- Closes and rounds off the left wing of a survey drone, and takes the knocks when the wing is handled.
- Datum: the end of the wing's skins. There the chord is 182 mm, the section 14.5 % thick, with a camber of a third of that at 30 % chord. The trailing edge is 2.6 mm thick.
- Upper skin 0.8 mm, lower skin 1.0 mm, both open at the end. A tape inside the leading edge stops 18 mm short of it.
- The tip may add up to 200 mm of span.
- Load: about 35 N of lift at 4 g.
- Weight out here slows the roll and comes off the fuel.
- Outdoors, −20 to 45 °C, rain.
- Needed: 60 a year.

Thirty-five newtons ask for little strength; low weight and a smooth shape matter more. The tip curves in every direction and must be hollow, so it is sintered in PA12 and painted. That needs no tool, and nylon stands knocks well.

It adds 160 mm of span. The chord shrinks from 182 to 54 mm, the section thins to 8 %, and the end rises by 14 mm.

The wall is 1.0 mm. Only the last 15 mm and the thin tail are solid, where the knocks land; a cavity there would save some 6 g, about a tenth of the tip. The cavity opens toward the wing, so loose powder falls out.

A hollow spigot reaches 14 mm into the skins and stops 4 mm short of the nose tape. It stands 1.2 mm under the outer surface, which leaves about 0.4 mm for glue at the upper skin and 0.2 mm at the lower one.

CAD program (CadQuery, mm):

```python
"""Wing tip left.

x runs aft from the aircraft's nose, y to starboard from its middle, z up from the wing's chord plane.
The brief's datum, the end of the wing's skins, is at y = -1800; the leading edge is there at x = 1003.
"""

import math
import cadquery as cq

WING_WALL = 0.8
TIP_WALL = 1.0
EDGE = 1.3
GLUE = 0.1
SLACK = 0.3
WING_JOINT = 720
WING_TIP = 1800
HALF_SPAN = 1960
WING = [(0, 916, 1216, 0.15, 0), (WING_JOINT, 916, 1216, 0.15, 0), (830, 944, 1202, 0.15, 0), (920, 960, 1188, 0.15, 0), (1300, 978, 1188, 0.15, 0),
        (1740, 1000, 1188, 0.15, 0), (WING_TIP, 1003, 1185, 0.145, 0), (1870, 1009, 1168, 0.13, 3), (1920, 1017, 1142, 0.115, 8), (1948, 1028, 1116, 0.1, 12),
        (HALF_SPAN, 1042, 1096, 0.08, 14)]
CAMBER = 1 / 3
CAMBER_AT = 0.3


def smooth(rows, s):
    """The row at s, on curves that pass through the given rows and never overshoot them."""
    k = min(max(sum(r[0] <= s for r in rows) - 1, 0), len(rows) - 2)
    rate = lambda i: [(v - u) / (rows[i + 1][0] - rows[i][0]) for u, v in zip(rows[i], rows[i + 1])]
    slope = lambda i: rate(0) if i == 0 else rate(i - 1) if i == len(rows) - 1 else [2 * p * q / (p + q) if p * q > 0 else 0 for p, q in zip(rate(i - 1), rate(i))]
    h = rows[k + 1][0] - rows[k][0]
    t = (s - rows[k][0]) / h
    return [(1 + 2 * t) * (1 - t) ** 2 * a + t * (1 - t) ** 2 * h * p + t * t * (3 - 2 * t) * b + t * t * (t - 1) * h * q for a, b, p, q in zip(rows[k], rows[k + 1], slope(k), slope(k + 1))]


def foil(rows, camber, wall, edge=EDGE):
    """One side of an aerofoil: (place along the span, station, distance from the chord plane) for t from nose to tail."""
    row = lambda s: smooth(rows, s)

    def skin(s, t):
        _, le, te, thick, _ = row(s)
        u = t * t
        half = 5 * thick * (0.2969 * t - 0.126 * u - 0.3516 * u ** 2 + 0.2843 * u ** 3 - 0.1036 * u ** 4)  # NACA four-digit
        mean = camber * thick * (1 - ((u - CAMBER_AT) / (CAMBER_AT if u < CAMBER_AT else 1 - CAMBER_AT)) ** 2)
        return s, le + (te - le) * u, (te - le) * (half + mean) + edge * u
    skin.chord, skin.wall, skin.lip = lambda s: row(s)[2] - row(s)[1], wall, edge - 0.3  # lip: what a cavity one wall deep leaves solid at the tail
    return skin


def under(skin, s, t, depth):
    """The point of the section at s that lies depth under the skin."""
    at, tt = s, min(max(t, 0.004), 0.996)
    for _ in range(5 if depth else 1):
        a = [v - u for u, v in zip(skin(at - 0.25, tt), skin(at + 0.25, tt))]
        b = [v - u for u, v in zip(skin(at, tt - 0.003), skin(at, tt + 0.003))]
        n = (a[1] * b[2] - a[2] * b[1], a[2] * b[0] - a[0] * b[2], a[0] * b[1] - a[1] * b[0])
        p = [c - depth * v / math.hypot(*n) for c, v in zip(skin(at, t), n)]
        at += s - p[0]
    return p[1], p[2]


def contour(skin, s, depth=0.0, count=20):
    """Points of a half section. An aerofoil's room ends short of its tail."""
    end = math.sqrt(1 - (depth + (depth > 0) * (skin.lip - skin.wall) + 12 * max(depth - skin.wall, 0)) / skin.chord(s))
    return [under(skin, s, end * k / count, depth) for k in range(count + 1)]


def curve(points):
    return cq.Edge.makeSpline(points, parameters=list(range(len(points))))


def whole_section(one, other, s, depth, rise=0.0):
    a, b = contour(one, s, depth), [(x, -h) for x, h in contour(other, s, depth)]
    a[0] = b[0] = ((a[0][0] + b[0][0]) / 2, 0)
    a[1:], b[1:] = [(x, max(h, 0.1)) for x, h in a[1:]], [(x, min(h, -0.1)) for x, h in b[1:]]
    a, b = ([cq.Vector(x, s, h + rise) for x, h in side] for side in (a, b))
    return cq.Wire.assembleEdges([curve(a), cq.Edge.makeLine(a[-1], b[-1]), curve(b[::-1])])


def steps(a, b, count, power=1.0):
    return [a + (b - a) * (k / count) ** power for k in range(count + 1)]


WING_TOP, WING_BOTTOM = foil(WING, CAMBER, WING_WALL), foil(WING, -CAMBER, WING_WALL)


def wing_body(start, end, depth, count=1):
    """Both halves as one solid, depth under the skin."""
    sections = [whole_section(WING_TOP, WING_BOTTOM, s, depth, smooth(WING, s)[4]) for s in steps(start, end, count, 0.7)]
    return cq.Workplane(obj=cq.Solid.makeLoft(sections))


def block(x0, x1, y0, y1, z0, z1):
    return cq.Workplane("XY").box(x1 - x0, y1 - y0, z1 - z0, centered=False).translate((x0, y0, z0))


def make_wing_tip_right():
    spigot = wing_body(WING_TIP - 14, WING_TIP + 3, WING_WALL + GLUE + SLACK, 2).intersect(block(900, 1165, 0, 2000, -30, 30))
    room = wing_body(WING_TIP + 2, 1945, TIP_WALL, 20).intersect(block(900, 1165, 0, 2000, -30, 30))
    mouth = wing_body(WING_TIP - 16, WING_TIP + 6, WING_WALL + GLUE + SLACK + TIP_WALL, 2).intersect(block(900, 1155, 0, 2000, -30, 30))
    return wing_body(WING_TIP + GLUE, HALF_SPAN, 0, 24).union(spigot).cut(room).cut(mouth)


result = make_wing_tip_right().mirror("XZ")
```
